- The load-bearing middle of a serving robot's upright, hidden in plastic covers. Levels run up the upright from the floor; x outward from the part's inner face, y from its middle.
- Below: a steel tongue, 25 × 10 mm, straight from level 429 to 562, M5 threads at 450 and 550; a pin in it, top at 429.8, supports the part.
- Above: a steel tongue, 25 × 5 mm, from 804 to a bend at 914, M5 threads at 816, 856 and 886. It must be stood on something while it is screwed. Both tongues' inner faces lie at x = 4.5.
- Shelf brackets: M5 at y = ±20, levels 519 and 767. Cover: one M3 at y = 0, level 767.
- Cover bosses pass through at y = ±20, levels 443, 482, 534, 782, 872, 899; each needs 13 mm.
- One 4 mm cable along each edge.
- Room: 21 mm deep, 64 mm wide at the inner face, 76 mm from x = 10. At levels 497 and 856 the cover's guide ribs leave 60.4 mm between them, up to x = 3.
- Load: 57 N m fore and aft at the foot.
- 6,000 a year.

The part is straight with one section throughout, so it is extruded in aluminium 6063-T6, sawn from level 430 to 909, clear of both bends, and anodised.

The hollow section is 60 × 19 mm. Its inner wall is 4.5 mm thick in the middle, where the tongues lie in a channel 25.6 mm wide that keeps them straight. On each side it thickens to 8 mm for the bracket screws' threads. A C-shaped clip on each edge, 4.2 mm wide with a 3.6 mm mouth, holds a 4 mm cable without ties.

Countersunk M5 screws pass through the web into the tongues, so the inner face stays flat for the cover. A 4 mm pin hole at level 801.8 gives the upper tongue its stop.

The twelve 13 mm holes for the cover bosses weaken it most. Across a pair, about 4,000 mm³ of section modulus remains, and 57 N m gives 14 MPa, far below yield.

CAD program (CadQuery, mm):

```python
"""Upright core."""

import math
import cadquery as cq

SIDES = (1, -1)  # the two sides of the part's middle, along y
CLEAR = {3: 3.4, 4: 4.5, 5: 5.5, 6: 6.6}  # ISO 273 medium
SUNK_HEAD = 2.24  # ISO 10642 head, in diameters
PRESS = 0.02
ARCH_THICK = 26
WALL = 2.5
SCREW_ROW = 20  # each side of an upright's middle
ANKLE_BOSSES = (335, 383, 443)
UPRIGHT_BOSSES = (482, 534, 782, 872)
KNUCKLE_BOSSES = (899, 988)
COVER_BOSSES, BOSS_WAY = ANKLE_BOSSES + UPRIGHT_BOSSES + KNUCKLE_BOSSES, 13
CORE_WIDTH, CORE_DEPTH, CORE_WEB, CORE_LAND = 60, 19, 4.5, 8
CORE_SPAN = (430, 909)
CABLE_DEPTH = 10
CABLE_CLIP = (4.2, 1.4, 4.8)
LINK_WIDTH = 25
LINK_SCREWS = (450, 550)
YOKE_SCREWS = (816, 856, 886)
YOKE_START = 804
DOWEL = (4, 12)
STOP_GAP = 0.2  # the countersunk screws draw each end off the pin that it was stood on
CORE_PIN = YOKE_START - STOP_GAP - DOWEL[0] / 2
BRACKET_LEVELS = (295, 519, 767)  # up the arch


def both_sides(half):
    return [*half, *((-x, y) for x, y in reversed(half))]


def prism(points, span):
    return cq.Workplane("XY", origin=(0, 0, span[0])).polyline(points).close().extrude(span[1] - span[0])


def core_body(span):
    """The upright's extrusion, x out from its inner face: a web for the tongues between two lands for the shelf screws, and a cable clip on each edge."""
    land, back, half = (LINK_WIDTH + 0.6) / 2, CORE_DEPTH - 2.5, CORE_WIDTH / 2
    (groove, wall, height), middle = CABLE_CLIP, ARCH_THICK - WALL - CABLE_DEPTH
    outer, lip, inner = groove / 2 + wall, groove / 2 - 0.3, groove / 2

    def clip_edges(*places):
        """Picks the edges at (distance from the clip's middle, distance from the part's middle)."""
        def chosen(edge):
            c = edge.Center()
            return any(math.hypot(abs(c.x - middle) - x, abs(c.y) - y) < 0.01 for x, y in places)
        return chosen

    lips = both_sides([(outer, 0), (outer, height), (lip, height), (inner, height - 2), (inner, 0)])
    edge = [(CORE_DEPTH, half), *((middle + x, half + y) for x, y in lips), (0, half)]
    outline = [*edge, *((x, -y) for x, y in reversed(edge))]
    hollow = [(x, y) for y, x in both_sides([(half - 3, back), (half - 3, CORE_LAND), (land, CORE_LAND), (land, CORE_WEB)])]

    return (
        prism(outline, span)
        .edges("|Z").edges("<X or >X").fillet(1)
        .edges("|Z").filter(clip_edges((outer, half + height), (inner, half))).fillet(0.5)
        .edges("|Z").filter(clip_edges((lip, half + height))).fillet(0.4)
        .cut(prism(hollow, span).edges("|Z").fillet(0.5))
    )


def make_upright_core():
    def rows(levels):
        return [(y * SCREW_ROW, z) for z in levels if CORE_SPAN[0] < z < CORE_SPAN[1] for y in SIDES]

    inner_face = cq.Workplane(cq.Plane(origin=(0, 0, 0), xDir=(0, -1, 0), normal=(-1, 0, 0)))
    return (
        core_body(CORE_SPAN)
        .copyWorkplane(inner_face)
        .pushPoints(rows(COVER_BOSSES)).hole(BOSS_WAY)
        .pushPoints(rows(BRACKET_LEVELS)).hole(5, CORE_LAND + 1)
        .pushPoints([(0, CORE_PIN)]).hole(DOWEL[0] - PRESS, CORE_WEB + 1)
        .pushPoints([(0, z) for z in LINK_SCREWS + YOKE_SCREWS])
        .cskHole(CLEAR[5], SUNK_HEAD * 5, 90, depth=CORE_WEB + 1)
        .pushPoints([(0, BRACKET_LEVELS[2])]).hole(3, CORE_WEB)
    )


result = make_upright_core()
```
